Design the upper case piece of a servo, which closes the gearbox and bolts the whole unit to a vehicle by four M4 screws on 68 x 14 mm. Taking x from the centre and z up from the seam, it fits over a 53.6 x 35.6 mm lip 3 mm high with a 0.8 mm thick O-ring round its foot, takes four M2.5 screws from below on 48.5 x 31 mm that end at z 8.3, seats a 14 x 4 mm bearing at x 13.1 between z 21 and 25, lets the 8 mm shaft out to a lever that starts at z 29.8, and steadies a 3.5 mm pin at x -3.1 and a 2.5 mm pin at x -16.3, which end near z 24 above gears that reach up to z 20.5, from x -26.4 to 24.2, and 11.1 mm to either side, though above z 16 they start only at x -19.7. That bearing pushes sideways with up to 665 N but must carry nothing along the shaft, and a 490 N pull on the shaft leaves through the mounting screws; expect splashes, -40 to 80 °C, and 12,000 pieces a year on a small tooling budget.

The bearing presses on its seat with 665 / (14 x 4) = 12 MPa, at up to 80 °C. Aluminium holds that without creep, and milling 6061-T6 needs no die. Pockets, bearing seat and pin holes are cut in one set-up, so they stay true to each other.

The seat ends 0.3 mm above the bearing, which leaves it free along the shaft. Above it lies a closed groove, 9.75 x 1.2 mm, for an 8 x 1 mm O-ring. A boss raises the top by 1 mm there, so the groove keeps 0.4 mm of metal over it.

The shaft is off centre, so the nearer ear takes 490 x 47.1 / 68 = 339 N at 6 mm from the wall: at most 18 MPa, counted on 27 x 5 mm. A 7 mm radius blends its sides into the case. The pins slip into holes 0.02 mm larger, so the cover goes on by hand. The four threads are blind, so no water enters from above.

The model, in build123d:

```python
"""Gear cover."""

import math
from collections import namedtuple
from build123d import *

BACKLASH, CLOSE_BACKLASH = 0.03, 0.02  # taken off each gear's tooth; the less in the last two meshes
Gear = namedtuple("Gear", "module teeth shift backlash angle", defaults=(0, BACKLASH, 20))
PINION_2, WHEEL_3 = Gear(0.4, 14, 0.4, CLOSE_BACKLASH), Gear(0.4, 52, -0.4, CLOSE_BACKLASH)
PINION_3, OUTPUT_WHEEL = Gear(0.6, 19, 0, CLOSE_BACKLASH), Gear(0.6, 35, 0, CLOSE_BACKLASH)


def centres(a, b):
    return a.module * (a.teeth + b.teeth) / 2


CENTRE_X = -3.1
OUTPUT_X = CENTRE_X + centres(PINION_3, OUTPUT_WHEEL)
END_X = CENTRE_X - centres(PINION_2, WHEEL_3)
CENTRE_PIN_D = 3.5
END_PIN_D = 2.5
PIN_SLIP = 0.02
CENTRE_PIN_DRILL, END_PIN_DRILL, REAMER_ROOM = 3.2, 2.3, 0.6
SHIM_T = 0.3
END_PLAY, GEAR_1_PLAY = 0.3, 0.1  # of the idlers under the cover, and of gear 1 under gear 3
PITCH, TAP_ROOM = {2: 0.4, 2.5: 0.45, 3: 0.5, 5: 0.8}, 1.5  # metric coarse threads, and the drilled depth under a tap
PINION_1_L = 5.3
PINION_2_L = 8.5
PINION_3_L = 13.1
BEARING_D = 14
BEARING_T = 4
BEARING_PLAY = 0.3  # over the upper bearing
NECK_TOP = 18
LENGTH, WIDTH, CORNER_R = 56, 38, 2
BOTTOM_H, MIDDLE_H = 7.5, 32  # from seam to seam
LIP_INSET, LIP_R, LIP_H, LIP_PLAY, LIP_ROOM = 1.2, 2, 3, 0.05, 0.2
LIP_L, LIP_W = LENGTH - 2 * LIP_INSET, WIDTH - 2 * LIP_INSET
REBATE_W = 0.58
REBATE_H = 1.15
SCREW_PITCH_X = 48.5
SCREW_PITCH_Y = 31
CASE_SCREWS = [(i * SCREW_PITCH_X / 2, j * SCREW_PITCH_Y / 2) for i in (-1, 1) for j in (-1, 1)]
EDGE = 0.3
SMALL_EDGE = 0.2
SEAL_EDGE = 0.2
SHOULDER_H, TOP_H, BOSS_H = 24, 26.3, 27.3
TOP_X0, TOP_INSET, TOP_R, TOP_EDGE = -21.5, 0.5, 1.5, 0.4
SLOPE_X, SLOPE_ANGLE = -22.6, 25
BOSS_D, SHAFT_HOLE, SHAFT_HOLE_EDGE = 18.8, 8.3, 0.15
EAR_SPAN, EAR_W, EAR_Z, EAR_T, EAR_R, EAR_BLEND, EAR_ROOT_R = 75, 27, 14, 5, 1, 7, 0.5
EAR_EDGE_X = 30.8  # the ears' chamfer ends here
EAR_PITCH_X, EAR_PITCH_Y, EAR_HOLE = 68, 14, 4.8  # M4 clearance, ISO 273 coarse
EAR_HOLES = [(i * EAR_PITCH_X / 2, j * EAR_PITCH_Y / 2) for i in (-1, 1) for j in (-1, 1)]
GEAR_ROOM_L, GEAR_ROOM_W, GEAR_ROOM_R, GEAR_ROOM_H = 53.2, 33, 11.5, 16.5
UPPER_ROOM_X, UPPER_ROOM_L, THRUST_BOSS_D = 1, 47, 7
PIN_HOLE_H = 24.2
SEAL_GROOVE_D = 9.75
SEAL_GROOVE_W = 1.2
SEAL_LAND = 0.4
CASE_THREAD, CASE_THREAD_L = 2.5, 6.5  # M2.5
DECK_H = MIDDLE_H + LIP_H
RECESS_DEPTH = 2
TOWER_H = 8.7
SEAM_Z = BOTTOM_H + MIDDLE_H
DECK_Z = BOTTOM_H + DECK_H
GEAR_1_Z = DECK_Z - RECESS_DEPTH + SHIM_T
GEAR_2_Z = DECK_Z + TOWER_H + SHIM_T
GEAR_3_Z = GEAR_1_Z + PINION_1_L + GEAR_1_PLAY + SHIM_T
ROOF_H = GEAR_2_Z + PINION_2_L + END_PLAY - SEAM_Z
THRUST_H = GEAR_3_Z + PINION_3_L + END_PLAY - SEAM_Z
SEAT_H = LIP_H + NECK_TOP + BEARING_T + BEARING_PLAY
UP = (Align.CENTER, Align.CENTER, Align.MIN)


def core_d(thread):
    return round(thread - PITCH[thread], 2)


def round_lip(more):
    """The outline of a locating lip, larger by so much all round."""
    with BuildSketch() as outline:
        RectangleRounded(LIP_L + 2 * more, LIP_W + 2 * more, LIP_R + more)
    return outline.sketch


def at_height(part, z):
    return part.edges().filter_by_position(Axis.Z, z - 0.001, z + 0.001).filter_by(Plane.XY)


def rims(part, z, *diameters):
    return [e for e in at_height(part, z).filter_by(GeomType.CIRCLE) if any(abs(2 * e.radius - d) < 0.001 for d in diameters)]


def rebate_mouth(part):
    return part.faces().sort_by(Axis.Z)[0].inner_wires().edges()


def ear_blend():
    """The centre of the arc that runs from an ear's side into a corner of the case."""
    y = EAR_W / 2 + EAR_BLEND
    return Vector(LENGTH / 2 - CORNER_R + math.sqrt((CORNER_R + EAR_BLEND) ** 2 - (y - WIDTH / 2 + CORNER_R) ** 2), y)


def ear_outline():
    """Both ears from above, with the body between them."""
    corner, blend = Vector(LENGTH / 2 - CORNER_R, WIDTH / 2 - CORNER_R), ear_blend()
    touch = corner + (blend - corner).normalized() * CORNER_R
    with BuildSketch() as outline:
        with BuildLine():
            Polyline((0, 0), (0, WIDTH / 2), (corner.X, WIDTH / 2))
            RadiusArc((corner.X, WIDTH / 2), touch, CORNER_R)
            RadiusArc(touch, (blend.X, EAR_W / 2), -EAR_BLEND)
            FilletPolyline((blend.X, EAR_W / 2), (EAR_SPAN / 2, EAR_W / 2), (EAR_SPAN / 2, 0), radius=EAR_R)
            Line((EAR_SPAN / 2, 0), (0, 0))
        make_face()
        mirror(about=Plane.XZ)
        mirror(about=Plane.YZ)
    return outline.sketch


def top_outline():
    end = LENGTH / 2 - TOP_INSET
    with BuildSketch() as outline:
        with Locations(((TOP_X0 + end) / 2, 0)):
            RectangleRounded(end - TOP_X0, WIDTH - 2 * TOP_INSET, TOP_R)
    return outline.sketch


def upper_room():
    """The cover's pocket for gear 3, gear 2's pinion and the output gear's neck"""
    with BuildSketch() as outline:
        with Locations((UPPER_ROOM_X, 0)):
            RectangleRounded(UPPER_ROOM_L, GEAR_ROOM_W, GEAR_ROOM_R)
    return outline.sketch


def ear_plate():
    """Both ears, chamfered where they stand free, with a radius at the root."""
    outline, ear_top = ear_outline(), EAR_Z + EAR_T
    with BuildPart() as plate:
        with BuildSketch(Plane.XY.offset(EAR_Z)):
            add(outline)
        extrude(amount=EAR_T)
        chamfer(at_height(plate, ear_top), EDGE)
        with BuildSketch(Plane.XY.offset(EAR_Z)):
            add(outline)
            Rectangle(2 * EAR_EDGE_X, WIDTH + 2, mode=Mode.INTERSECT)
        extrude(amount=EAR_T)
        with BuildSketch(Plane.XZ):
            with Locations((0, ear_top + EAR_ROOT_R / 2)):
                Rectangle(LENGTH + 2 * EAR_ROOT_R, EAR_ROOT_R)
            with Locations(*[(i * (LENGTH / 2 + EAR_ROOT_R), ear_top + EAR_ROOT_R) for i in (-1, 1)]):
                Circle(EAR_ROOT_R, mode=Mode.SUBTRACT)
        extrude(amount=WIDTH / 2 - CORNER_R - EDGE, both=True)
    return plate.part


ears, top, upper, skirt, rebate = ear_plate(), top_outline(), upper_room(), round_lip(LIP_PLAY), round_lip(REBATE_W)
ear_top = EAR_Z + EAR_T
with BuildPart() as cover:
    # body, sloped at the end away from the shaft
    with BuildSketch():
        RectangleRounded(LENGTH, WIDTH, CORNER_R)
    extrude(amount=SHOULDER_H)
    run = LENGTH / 2 + SLOPE_X + 1
    with BuildSketch(Plane.XZ):
        Polygon((SLOPE_X, SHOULDER_H), (SLOPE_X - run, SHOULDER_H), (SLOPE_X - run, SHOULDER_H - run * math.tan(math.radians(SLOPE_ANGLE))), align=None)
    extrude(amount=WIDTH, both=True, mode=Mode.SUBTRACT)
    shoulder = cover.edges().filter_by_position(Axis.Z, ear_top, SHOULDER_H + 1).filter_by(Axis.Z, reverse=True)
    chamfer([e for e in shoulder if abs(e.center().X - SLOPE_X) > 0.01], SMALL_EDGE)
    # ears, raised top and boss
    add(ears)
    with BuildSketch(Plane.XY.offset(SHOULDER_H)):
        add(top)
    extrude(amount=TOP_H - SHOULDER_H)
    chamfer(at_height(cover, TOP_H), TOP_EDGE)
    with Locations((OUTPUT_X, 0, TOP_H)):
        Cylinder(BOSS_D / 2, BOSS_H - TOP_H, align=UP)
    # skirt, seal rebate and gear pockets
    extrude(skirt, amount=LIP_H + LIP_ROOM, mode=Mode.SUBTRACT)
    extrude(rebate, amount=REBATE_H, mode=Mode.SUBTRACT)
    with BuildSketch():
        RectangleRounded(GEAR_ROOM_L, GEAR_ROOM_W, GEAR_ROOM_R)
    extrude(amount=GEAR_ROOM_H, mode=Mode.SUBTRACT)
    extrude(upper, amount=ROOF_H, mode=Mode.SUBTRACT)
    with Locations((CENTRE_X, 0, THRUST_H)):
        Cylinder(THRUST_BOSS_D / 2, ROOF_H - THRUST_H, align=UP)
    # bearing seat, shaft seal and pin holes
    with Locations((OUTPUT_X, 0)):
        Cylinder(BEARING_D / 2, SEAT_H, align=UP, mode=Mode.SUBTRACT)
        Cylinder(SHAFT_HOLE / 2, BOSS_H, align=UP, mode=Mode.SUBTRACT)
    with Locations((OUTPUT_X, 0, SEAT_H + SEAL_LAND)):
        Cylinder(SEAL_GROOVE_D / 2, SEAL_GROOVE_W, align=UP, mode=Mode.SUBTRACT)
    for x, d, drill in ((CENTRE_X, CENTRE_PIN_D, CENTRE_PIN_DRILL), (END_X, END_PIN_D, END_PIN_DRILL)):
        with Locations((x, 0)):
            Cylinder((d + PIN_SLIP) / 2, PIN_HOLE_H, align=UP, mode=Mode.SUBTRACT)
            Cylinder(drill / 2, PIN_HOLE_H + REAMER_ROOM, align=UP, mode=Mode.SUBTRACT)
    with Locations(*[(x, y, LIP_H + LIP_ROOM) for x, y in CASE_SCREWS]):
        Cylinder(CASE_THREAD / 2, CASE_THREAD_L, align=UP, mode=Mode.SUBTRACT)
        Cylinder(core_d(CASE_THREAD) / 2, CASE_THREAD_L + TAP_ROOM, align=UP, mode=Mode.SUBTRACT)
    with Locations(*EAR_HOLES):
        Cylinder(EAR_HOLE / 2, ear_top, align=UP, mode=Mode.SUBTRACT)
    chamfer(rims(cover, BOSS_H, BOSS_D) + rims(cover, ear_top, EAR_HOLE), SMALL_EDGE)
    chamfer(rims(cover, BOSS_H, SHAFT_HOLE), SHAFT_HOLE_EDGE)
    chamfer(rims(cover, ROOF_H, BEARING_D, END_PIN_D + PIN_SLIP) + rims(cover, THRUST_H, CENTRE_PIN_D + PIN_SLIP), EDGE)
    chamfer(rebate_mouth(cover), SEAL_EDGE)

result = cover.part
```
